- Keeps infrared light from leaking between three parts on a small sensor board: an emitter, a phototransistor and a remote-control receiver. All look forward through a window.
- Datum: the board's only screw hole, on its top face; y forward; mm.
- Board: 24 wide, 1.6 thick, from y -3.5 to 12.5. The three parts stand at x -8, 0 and 8 near its front edge.
- A cable plug rises at x -7.5, y 1.4 and must stay reachable.
- Screw: 2.2 x 8 with a 4.2 head, into a post under the board. It should hold board and shade together.
- Window wall: curved, 25.3 ahead of the hole in the middle and 24.8 at x ±12.6, moving 4 nearer when the robot bumps something.
- The shell's edge is 12.4 above the board.
- The shade must not turn on its one screw.
- 500,000 a year.

Light must pass forward but never sideways, so the shade is a roof with four walls under it, which make three tunnels. ABS filled with carbon black stops infrared; ordinary black dye may let it through.

The tunnels run forward to y 18.5. With the window pushed back 4 mm, 2.3 remains at the corners, and tightening the screw can use up most of it. With 0.1 of play at the board's edge and 0.1 round the screw, the shade can turn by 2.3° on the board (0.2 at 4.8 from the middle). The board turns with it: the key behind it is only 2 wide and stands 0.1 off its rear edge, which with the play round the screw allows another 9°. Together these swing one corner forward to about y 20.5, where the pushed-back wall stands at 21.1, so 0.6 remains. Tunnels to y 20.5 would have only 0.3 at the corners, and the shade's own 2.3° brings a corner 0.5 forward; at y 19.5 the board's turn would still press a corner 0.4 into the wall. The roof is 1.2 thick and ends 11.3 above the board, under the shell's edge.

One screw cannot stop rotation. Ahead of the board the walls therefore reach down past its front edge, and this edge sets the angle.

Behind the tunnels the roof narrows to 7.6 mm, which leaves the plug open from above. A post there stands on the board. Its bore takes the screw's head down to 1.2 above the board, so the 8 mm screw still has 5.2 of thread below it.

All walls taper toward their free ends, and the piece draws from a simple two-part mould.

CAD program (FreeCAD, mm):

```python
"""Sensor shade."""

import math
import FreeCAD as App
import Part
from FreeCAD import Vector

DRAFT = 0.6  # degrees, of moulded walls
LEAD = 0.3  # lead-in of bores and spigots
S_CLEAR = 2.4
S_BOSS = 5.0
BOARD_T = 1.6
EYE_W = 16.0
EYE_BACK = 3.5
SHADE_XS, SHADE_Y, SHADE_H, SHADE_T = (-11.8, -4.2, 4.2, 11.8), (6.3, 18.5), 10.1, 1.2  # walls round the three parts of an obstacle board


def tan(degrees):
    return math.tan(math.radians(degrees))


def both(points):
    """A half outline and its mirror image in x."""
    return [*points, *[(-x, y) for x, y in reversed(points)]]


def prism(points, z0, z1, r=0.0):
    """A polygon extruded from z0 to z1, with corner radius r."""
    corners = [Vector(x, y, z0) for x, y in points]
    solid = Part.Face(Part.makePolygon([*corners, corners[0]])).extrude(Vector(0, 0, z1 - z0))
    if r:
        solid = solid.makeFillet(r, [e for e in solid.Edges if e.BoundBox.ZLength > abs(z1 - z0) / 2])
    return solid


def wall(x, width, y0, y1, z0, z1):
    """A wall that hangs from its root at z0 down to z1, narrowing by the draft as it goes."""
    depth = z0 - z1
    inset = depth * tan(DRAFT)
    # the wedge tapers along its own y, which is turned to point down
    solid = Part.makeWedge(
        -width / 2, 0, y0, y0 + inset, -width / 2 + inset,
        width / 2, depth, y1, y1 - inset, width / 2 - inset,
    )
    solid.Placement = App.Placement(Vector(x, 0, z0), App.Rotation(Vector(1, 0, 0), -90))
    return solid


(rear, front), half, boss = SHADE_Y, SHADE_XS[-1] + 0.8, S_BOSS + 2.2
shade = prism(both([(boss / 2 + 0.2, -boss / 2 - 0.2), (boss / 2 + 0.2, rear), (half, rear), (half, front)]), SHADE_H, SHADE_H + SHADE_T, 0.5)
shade = shade.multiFuse([wall(x, 1.4, rear + 0.4, front - 0.4, SHADE_H, -BOARD_T) for x in SHADE_XS])
shade = shade.cut(Part.makeBox(2 * half, EYE_W - EYE_BACK + 0.1, BOARD_T, Vector(-half, 0, -BOARD_T)))  # the board's edge clocks it

drop = SHADE_H * tan(DRAFT)
shade = shade.fuse(Part.makeCone(boss / 2 - drop, boss / 2, SHADE_H))

bore_r = (S_BOSS - 0.3) / 2
shade = shade.cut(Part.makeCone(bore_r - drop, bore_r, SHADE_H - LEAD, Vector(0, 0, SHADE_T)))
shade = shade.cut(Part.makeCone(bore_r, bore_r + LEAD, LEAD, Vector(0, 0, SHADE_H + SHADE_T - LEAD)))
shade = shade.cut(Part.makeCylinder(S_CLEAR / 2, SHADE_T))

result = shade.removeSplitter()
Part.show(result)
```
